- Back of a bench-top etching tank: closes sump, spray chamber and rinse, and carries the drive housing. 60 a year.
- Millimetres; x/z from the tank's left face and the bench.
- End walls: inner faces x 10 and 590, tops z 580. Chamber: x 128–406, top z 720.
- In front, PVC 10 thick: floors topped at z 50, 228 (to x 329), 420 (from x 406); chamber walls from x/z 128/388, 396/378; sump wall from 329/190, butted without a groove; ribs from x 197, 393.
- Shaft blocks 8 thick from x 36, 272.5, 497.5, z 485–521.
- Behind: housing x 100–520, z 145–556, its sides 10, floor 5 and deck 8 thick; motor pad 70 square and shaft seal 18 at 469.5/503.
- Passing through: pipes 22 at 50/466, 555/495; ducts 48 at 285/184, 32 at 163/197, 202/197; glands M16 at 118/80, M12 at x 120, z 432–512 every 20.
- Below: hose 12 at x 345; two lifting hands.
- Sump: ferric chloride, 40 °C, 1.38 kg/L, 170 deep.

This wall has to hold warm ferric chloride and join many PVC plates without a leak. Rigid PVC sheet resists the etchant and welds to its neighbours. It is routed, because a router cuts outline, holes and grooves alike, and 60 a year need no mould.

The sheet is 10 mm thick. At the sump floor the bath presses with 1,380 × 9.81 × 0.17 = 2,300 Pa. Across the sump's 319 mm, on the 6 mm left where the groove for the housing's left side crosses the sump floor's, 0.0023 × 319² / 8 divided by 6² / 6 gives 4.9 MPa, which is little for PVC.

Grooves 2 mm deep on both faces set the plates, shaft blocks and motor pad for welding. Those for 10 mm plates are 10.2 mm wide.

The gland threads are cut straight into the wall. The lowest M12 hole starts 28 mm above the bath, so these glands stay out of the liquid.

Along the foot, two arches 116 mm wide and 30 mm high admit the hands, and a 40 mm notch passes the hose.

The model, in CadQuery:

```python
"""Rear wall, drawn lying flat: x runs from the tank's left face, y is the height above the bench, and z runs from the back face (0) to the tank side (10)."""

import math
import cadquery as cq

WALL, PANE, THIN = 10, 8, 5  # rigid PVC sheet
CORNER, THIN_CORNER = 3, 2  # routed inside corners
HOUSED, FIT = 2, 0.1  # depth and side play of the routed housings that locate a plate for welding
GAP = 1  # margin for finding the corners to round
SMALL_GLAND = (12, 1.5)
LARGE_GLAND = (16, 1.5)
WIDTH = 600
BAY_TOP = 580
CHAMBER_TOP = 720
RIGHT_X = WIDTH - WALL
CHAMBER_X0, CHAMBER_L = 128, 278
CHAMBER_X1, MID_X = CHAMBER_X0 + CHAMBER_L, CHAMBER_X0 + CHAMBER_L / 2
SPRAY_X1 = CHAMBER_X1 - WALL
INLET_WALL_Z, OUTLET_WALL_Z = 388, 378
BASE_Z, SUMP_Z, RINSE_Z = 50, 228, 420  # tops of the floors
RIB_X, RIB_H = (197, 393), BASE_Z - WALL + HOUSED
ARCH_X, ARCH_W, ARCH_H, ARCH_R = (100, 500), 116, 30, 10  # hand holds
SPILL_AT, SPILL_NOTCH = (345, 345), 40  # a leak in the pump bay leaves by a hose between the ribs, clear of the hand holds
SUMP_X = 329
FLOOR_X = {BASE_Z: (WALL - HOUSED, RIGHT_X + HOUSED), SUMP_Z: (WALL - HOUSED, SUMP_X), RINSE_Z: (CHAMBER_X1 - HOUSED, RIGHT_X + HOUSED)}
OVERFLOW_X = 555
OVERFLOW_Z = 495
PITCH = 45
ROLLER_Z = 503
STATION = [MID_X + (k - 4.5) * PITCH for k in range(10)]  # nine rollers and the motor
DRIVE_X = STATION[9]
LINE_BLOCK_X = (36, STATION[4] + 28, DRIVE_X + 28)
BLOCK_ROOT = 36
DECK_Z = 521
SEAL_D = 18
MOTOR_PAD = 70
P16 = (22, 16, 29, 13, 30)
RUN_Z = 466
GAUGE_X = 50
SHELF_Z = 556
SHELF_W = 100
HOUSING_L = 420
HOUSING_Z = 145
HOUSING_H, HOUSING_X = SHELF_Z - PANE - HOUSING_Z, (SHELF_W, SHELF_W + HOUSING_L - WALL)
AIR_DUCT, AIR_DUCT_AT = (48, 40), (285, 184)  # cooling air of the electrical bay under the sump leaves by a JIS K 6741 pipe 40 into the drive housing, so that the bay has no opening toward the pipes
CABLE_DUCT, CABLE_DUCT_X, CABLE_DUCT_Z = (32, 25), (163, 202), 197  # two JIS K 6741 pipes 25 lead signals and power, dry and apart, to the drive housing
CORD_AT = (118, 80)
GLANDS_X = 120
GLANDS_Z = {"level": 432, "probe": 452, "limit": 472, "heater 2": 492, "heater 1": 512}


def slab(middle, w, h, r=0):
    """A block as thick as the wall, with its upright edges rounded."""
    block = cq.Workplane("XY").moveTo(*middle).rect(w, h).extrude(WALL)
    return block.edges("|Z").fillet(r) if r else block


def span(u0, u1, v0, v1, r=0):
    """A block between four edges."""
    return slab(((u0 + u1) / 2, (v0 + v1) / 2), u1 - u0, v1 - v0, r)


def holes(d, *places):
    """Round plugs to cut from the wall."""
    return cq.Workplane("XY").pushPoints(places).circle(d / 2).extrude(WALL)


def polar(r, angle):
    return r * math.cos(math.radians(angle)), r * math.sin(math.radians(angle))


def row(middle, pitch, count):
    return [middle + (k - (count - 1) / 2) * pitch for k in range(count)]


def mortise(u0, u1, v0, v1):
    """The room for a plate's edge, with its corners cleared for the cutter."""
    w, h = u1 - u0 + 2 * FIT, v1 - v0 + 2 * FIT
    du, dv = polar(CORNER - FIT, 30 if w > h else 60)
    u, v = (u0 + u1) / 2, (v0 + v1) / 2
    room = slab((u, v), w, h)
    for x in row(u, w - 2 * du, 2):
        for y in row(v, h - 2 * dv, 2):
            room = room.union(holes(2 * CORNER, (x, y)))
    return room


def dado(u0, u1, v0, v1):
    """The room for a plate's edge; its rounded ends run on past the plate."""
    w, h = u1 - u0 + 2 * FIT, v1 - v0 + 2 * FIT
    r = CORNER if min(w, h) > PANE else THIN_CORNER
    return slab(((u0 + u1) / 2, (v0 + v1) / 2), w + 2 * r * (w > h), h + 2 * r * (h > w), r)


def pocket(middle, length, width):
    """The room for a pad with rounded corners."""
    return slab(middle, length + 2 * FIT, width + 2 * FIT, CORNER)


def sunk(z, *rooms):
    """Housings moved along the wall's thickness by z."""
    return [room.translate((0, 0, z)) for room in rooms]


def long_wall_housings():
    """Alike in the front pane and the rear wall, so that the tank comes out square."""
    floors = [dado(*FLOOR_X[z], z - WALL, z) for z in FLOOR_X]
    walls = [dado(x, x + WALL, z, CHAMBER_TOP) for x, z in ((CHAMBER_X0, INLET_WALL_Z), (SPRAY_X1, OUTLET_WALL_Z))]
    ribs = [dado(x, x + WALL, 0, RIB_H) for x in RIB_X]
    return [*floors, *walls, *ribs]


def rear_housings():
    blocks = [mortise(x, x + PANE, DECK_Z - BLOCK_ROOT, DECK_Z) for x in LINE_BLOCK_X]
    sides = [dado(x, x + WALL, HOUSING_Z, HOUSING_Z + HOUSING_H) for x in HOUSING_X]
    floor, deck = dado(SHELF_W + WALL, HOUSING_X[1], HOUSING_Z, HOUSING_Z + THIN), dado(SHELF_W, SHELF_W + HOUSING_L, SHELF_Z - PANE, SHELF_Z)
    pad = pocket((DRIVE_X, ROLLER_Z), MOTOR_PAD, MOTOR_PAD)
    return sunk(WALL - HOUSED, *long_wall_housings(), *blocks) + sunk(HOUSED - WALL, *sides, floor, deck, pad)


def arch(x, width):
    return span(*row(x, width, 2), -ARCH_H, ARCH_H, ARCH_R)


def long_wall_outline(x0, x1):
    outline = (
        span(x0, x1, 0, BAY_TOP)
        .union(span(CHAMBER_X0, CHAMBER_X1, BAY_TOP, CHAMBER_TOP))
        .edges("|Z")
        .filter(lambda e: x0 + GAP < e.Center().x < x1 - GAP and abs(e.Center().y - BAY_TOP) < GAP)
        .fillet(CORNER)
    )
    for x in ARCH_X:
        outline = outline.cut(arch(x, ARCH_W))
    return outline


wall = (
    long_wall_outline(WALL, RIGHT_X)
    .cut(arch(SPILL_AT[0], SPILL_NOTCH))
    .cut(holes(P16[0], (GAUGE_X, RUN_Z), (OVERFLOW_X, OVERFLOW_Z)))
    .cut(holes(AIR_DUCT[0], AIR_DUCT_AT))
    .cut(holes(SEAL_D, (DRIVE_X, ROLLER_Z)))
    .cut(holes(SMALL_GLAND[0], *[(GLANDS_X, z) for z in GLANDS_Z.values()]))
    .cut(holes(LARGE_GLAND[0], CORD_AT))
    .cut(holes(CABLE_DUCT[0] + 2 * FIT, *[(x, CABLE_DUCT_Z) for x in CABLE_DUCT_X]))
)
for room in rear_housings():
    wall = wall.cut(room)

result = wall
```
